- Brake disc and stop carrier under the upright elbow joint of a hand-guided arm. It is fixed; the outer arm turns below it.
- Datum: elbow axis, at the housing's flat underside.
- Housing foot 104 mm across, with six M5 threads on a 92 mm circle, the first 15 degrees from the inner arm's line.
- A 48 mm shaft collar turns through the middle. Just above lies a 68 mm lip seal, which must not drop out.
- Brake pads 22 mm across grip from both sides at 95 mm radius, with 0.6 mm of clearance each. The caliper's throat ends at 114 mm radius.
- Braking force: 1.6 kN along the track.
- A stop peg with an M10 stud and a 20 mm head sits at 70 mm radius. It takes about 3 kN and must be movable in 30 degree steps.
- 150 a year.

With only 0.6 mm between pad and disc, flatness matters most. The disc is laser-cut from 6 mm S355 plate and ground on both faces to 5.6 mm.

The pads sweep from 84 to 106 mm radius. An outside diameter of 220 mm keeps them fully on the steel and leaves 4 mm to the bottom of the caliper's throat.

Twelve 10.5 mm holes at 70 mm radius give the stop its 30 degree steps. The peg's head reaches 80 mm, so it stays 4 mm inside the pads' track. Its 3 kN on a 10 mm stud and 5.6 mm of plate is 54 MPa.

The 56 mm bore does two jobs. It clears the turning collar by 4 mm all round, and it covers the seal's outer 6 mm, so the seal cannot fall out. Six 5.5 mm holes take the screws.

The part in build123d (millimetres):

```python
"""Elbow disc, drawn up from its lower face: the housing's underside is at z = 5.6, and x lies along the inner arm."""

from math import cos, radians, sin
from build123d import *

def polar(radius, angle):
    return radius * cos(radians(angle)), radius * sin(radians(angle))


def circle_of(count, radius, start=0):
    return [polar(radius, start + 360 * k / count) for k in range(count)]


DISC_T = 5.6
PEG_HOLE = 10.5
PEG_HOLES = 12
ELBOW_DISC_D = 220
ELBOW_PEG_R = 70
ELBOW_DISC_BORE = 56
ELBOW_DISC_SCREWS = circle_of(6, 46, 15)


def pierce(places, d):
    with Locations(*places):
        Hole(d / 2)


def annulus(outside, inside, plane=Plane.XY):
    with BuildSketch(plane, mode=Mode.PRIVATE) as section:
        Circle(outside / 2)
        Circle(inside / 2, mode=Mode.SUBTRACT)
    return section.sketch


with BuildPart() as piece:
    extrude(annulus(ELBOW_DISC_D, ELBOW_DISC_BORE), DISC_T)
    pierce(ELBOW_DISC_SCREWS, 5.5)
    pierce(circle_of(PEG_HOLES, ELBOW_PEG_R), PEG_HOLE)

result = piece.part
```
